We need the lower left side of an acid bench's cabinet, 12 a year. Datum: x runs back from the front face, z up from the floor; the cabinet is 1650 deep.

- Steel corner plates stand 10 inside the outer face, tapped M6 at 30, 100 and 170 from each end at z = 90, and at 30 and 68 at z = 50.
- Plates 10 thick meet this wall, their ends 8 from the outer face: front wall (x 0 to 10), rear wall (1640 to 1650), bulkhead (1100 to 1110, above z = 110), a floor behind the bulkhead (z 880 to 890), a wall standing on that floor (x 1360 to 1370) and a console roof (z 885 to 895, to x = 210).
- The upper wall is welded on at z = 900. Jack pads reach down to z = 28; stay above that height.
- A hatch panel of 951 × 486, corner radius 10, sits flush, centred at x = 597.5, z = 605, with 2 mm round it.

Dilute hydrofluoric acid may run down the inside.

The wall must resist acid and weld to its neighbours, so it is polypropylene plate, 10 thick to fill the space outside the corner plates. A laser cuts the outline and the hatch opening, 955 × 490 with corners of 12, which leaves the 2 mm gap.

The neighbours' ends reach 2 mm past the inner face, into the plate. A portal mill therefore cuts seats 2 deep, which also locate those plates for welding. The bulkhead's seat is 10.4 wide, so a 10 mm plate drops in. Seats that run out at an edge are open; the others end in the cutter's 3 mm radius.

The lower edge is at z = 30, 2 above the jack pads' underside. Ten countersunk M6 holes match the corner plates and keep the outside flush. The top outer edge has a 1.5 bevel for the butt weld. The outer front and rear edges are rounded to 5.

The part in FreeCAD (millimetres):

```python
"""Left lower wall, lying on its inner face, z = 0; the outer face is z = 10.

x is 0 at the cabinet's front face and negative toward the rear; y is the height above the floor.
"""

import FreeCAD as App
import Part
from FreeCAD import Vector

DEPTH = 1650
WALL = 10
SKIRT_Z = 30
SEAM_Z, SEAM_BEVEL = 900, 1.5
CORNER_R = 5
FRONT = -WALL
REAR = WALL - DEPTH
REBATE, REBATE_PLAY, REBATE_R = 2, 0.2, 3  # the plates that span the cabinet are let into the side walls before welding
SKIRT_PATTERN = [(30, 90), (100, 90), (170, 90), (30, 50), (68, 50)]  # from the corner, above the floor
SIDE_SKIRT_HOLES = [(x, z) for d, z in SKIRT_PATTERN for x in (-d, d - DEPTH)]
WIDE_HATCH, WIDE_HATCH_AT = (955, 490), (-597.5, 605)
HATCH_R = 12
LINTEL_Z = 885
CONSOLE_X = -200
FRAME_Z = 110
PARTITION_X = -1100
AISLE_Z = 890
DRY_X = PARTITION_X - WALL
CLEAR = {3: 3.4, 4: 4.5, 5: 5.5, 6: 6.6, 8: 9}
SUNK_HEAD = 2.24


def rect(u0, u1, v0, v1, height, r):
    """A block between limits, standing on z = 0, with rounded upright edges."""
    block = Part.makeBox(u1 - u0, v1 - v0, height, Vector(u0, v0, 0))
    uprights = [e for e in block.Edges if abs(e.CenterOfMass.z - height / 2) < 1e-3]
    return block.makeFillet(r, uprights)


def window(at, size, height, r):
    """A rounded block about a middle."""
    return rect(at[0] - size[0] / 2, at[0] + size[0] / 2,
                at[1] - size[1] / 2, at[1] + size[1] / 2, height, r)


def countersink(m, depth, way, point):
    """Seat for an ISO 10642 screw."""
    hole = Part.makeCylinder(CLEAR[m] / 2, depth, point, way)
    head = Part.makeCone(SUNK_HEAD * m / 2, m / 2, (SUNK_HEAD - 1) * m / 2, point, way)
    return hole.fuse(head)


def wall_rebates():
    """The seats in a side wall, each between limits in x and y. An open end runs out of the plate, a stopped one past the cutter's radius."""
    out = 2 * REBATE_R
    low, high = SKIRT_Z - out, SEAM_Z + out
    return [(FRONT, out, low, high),
            (-DEPTH - out, REAR, low, high),
            (DRY_X - REBATE_PLAY, PARTITION_X + REBATE_PLAY, FRAME_Z - REBATE_R, high),  # bulkhead
            (-DEPTH, PARTITION_X, AISLE_Z - WALL, high),  # aisle floor
            (CONSOLE_X - WALL - REBATE_R, 0, LINTEL_Z, high)]  # console roof


wall = Part.makeBox(DEPTH, SEAM_Z - SKIRT_Z, WALL, Vector(-DEPTH, SKIRT_Z, 0))
uprights = [e for e in wall.Edges
            if abs(e.CenterOfMass.z - WALL) < 1e-3
            and min(abs(e.CenterOfMass.x), abs(e.CenterOfMass.x + DEPTH)) < 1e-3]
wall = wall.makeFillet(CORNER_R, uprights)
wall = wall.cut(window(WIDE_HATCH_AT, WIDE_HATCH, WALL, HATCH_R))

# rebates
for limits in wall_rebates():
    wall = wall.cut(rect(*limits, REBATE, REBATE_R))

for x, z in SIDE_SKIRT_HOLES:
    wall = wall.cut(countersink(6, WALL, Vector(0, 0, -1), Vector(x, z, WALL)))

# bevel of the butt weld
bevel = Part.Face(Part.makePolygon([
    Vector(0, SEAM_Z - SEAM_BEVEL, WALL),
    Vector(0, SEAM_Z, WALL),
    Vector(0, SEAM_Z, WALL - SEAM_BEVEL),
    Vector(0, SEAM_Z - SEAM_BEVEL, WALL),
]))
wall = wall.cut(bevel.extrude(Vector(-DEPTH, 0, 0)))

result = wall.removeSplitter()
Part.show(result)
```
